- Side wall of an open-bottomed hopper that stands over a jumping feeder tray. Two a hopper, 400 a year.
- Datum: hopper's centre plane x = 0, its mid-length y = 0, table z = 0. Inner face at x = 99, length 460 mm, top no higher than z = 370.
- The tray's rim has its inner face at x = 103 and its top at z = 202. It jumps 9 mm before it meets its stop.
- No slot may open between wall and rim for parts to slip through. Outside the rim, 25 mm must stay free for fingers when the tray meets its stop.
- Cross walls, 10 mm thick, meet the inner face at y = ±225, with M3 threads at z = 248 and 318.
- A bracket lies on the outside, with M4 screws at y = ±150, z = 257.
- Load: plastic parts, pressing with about 500 Pa at the bottom.

The wall has to reach inside the rim and yet stay well above it outside, so its section is stepped. Above z = 236 it is 10 mm thick, enough for the bracket's M4 threads. Below, only a 3 mm lip goes on down to z = 190. The lip laps 12 mm inside the resting rim with 1 mm of play, so the jump never opens a slot.

The shoulder at z = 236 is 34 mm above the rim at rest and 25 mm when the tray meets its stop.

The thin lip is stiff enough. Under 500 Pa over its 46 mm height it bends by about 0.05 mm, a twentieth of the play. Its lower edge is bevelled by 2.5 mm on the inside, so that rising parts don't catch under a ledge.

White acetal sheet is routed to this section, with the bevel cut from inside and the step from outside. The top is at z = 332. Four 3.4 mm holes take the cross walls' screws.

The model, in build123d:

```python
"""Hopper side."""

from build123d import *

PX = (1, 0, 0)
PZ = (0, 0, 1)


def place(point, out, across=None):
    return Location(Plane(point, x_dir=across or (PZ if out[0] else PX), z_dir=out))


def places(out, level, spots):
    """Places on a face square to an axis; spots give the other two coordinates in the order x, y, z."""
    k = [abs(v) for v in out].index(1)
    return [place((*s[:k], level, *s[k:]), out) for s in spots]


def up(z):
    return Pos(0, 0, z)


def raised(spots, z):
    return [p * up(z) for p in spots]


def both(spots):
    """Each spot and its mirror image in the first coordinate."""
    return [(s * a, b) for a, b in spots for s in (-1, 1)]


CLEAR = {2.5: 2.9, 3: 3.4, 4: 4.5, 5: 5.5, 6: 6.6, 8: 9, 10: 11}
RIM_INSIDE = 103
HOPPER_Y, HOPPER_Z, HOPPER_T = (584, 1044), (190, 332), 10
LIP_T, LIP_GAP, LIP_BEVEL, HOPPER_SHOULDER = 3, 1, 2.5, 236
HOPPER_HALF, HOPPER_MID, HOPPER_LENGTH = RIM_INSIDE - LIP_GAP - LIP_T, sum(HOPPER_Y) / 2, HOPPER_Y[1] - HOPPER_Y[0]
BRACKET_HOLES = (150, 135, 257)
BACK_HOLES = (248, 318)
BELOW = (Align.CENTER, Align.CENTER, Align.MAX)


def holes(spots, d, depth, above=0):
    with Locations(*raised(spots, above)):
        Cylinder(d / 2, depth + above, align=BELOW, mode=Mode.SUBTRACT)


def side(y):
    """The plane at y on which a sketch's coordinates are x and z; it faces -y."""
    return Plane.XZ.offset(-y)


BACK_Y = HOPPER_Y[1] - HOPPER_T / 2
SIDE_THREADS = places(PX, HOPPER_HALF + HOPPER_T, both([BRACKET_HOLES[::2]]))
SIDE_HOLES = places(PX, HOPPER_HALF + HOPPER_T, both([(BACK_Y - HOPPER_MID, z) for z in BACK_HOLES]))

(low, high), x = HOPPER_Z, HOPPER_HALF
with BuildPart() as part:
    with BuildSketch(side(0)):
        Polygon((x + LIP_BEVEL, low), (x + LIP_T, low), (x + LIP_T, HOPPER_SHOULDER), (x + HOPPER_T, HOPPER_SHOULDER), (x + HOPPER_T, high), (x, high), (x, low + LIP_BEVEL), align=None)
    extrude(amount=HOPPER_LENGTH / 2, both=True)
    fillet(part.edges().filter_by(Axis.X).group_by(Axis.Z)[-1], 2)
    holes(SIDE_THREADS, 4, HOPPER_T)
    holes(SIDE_HOLES, CLEAR[3], HOPPER_T)

result = part.part
```
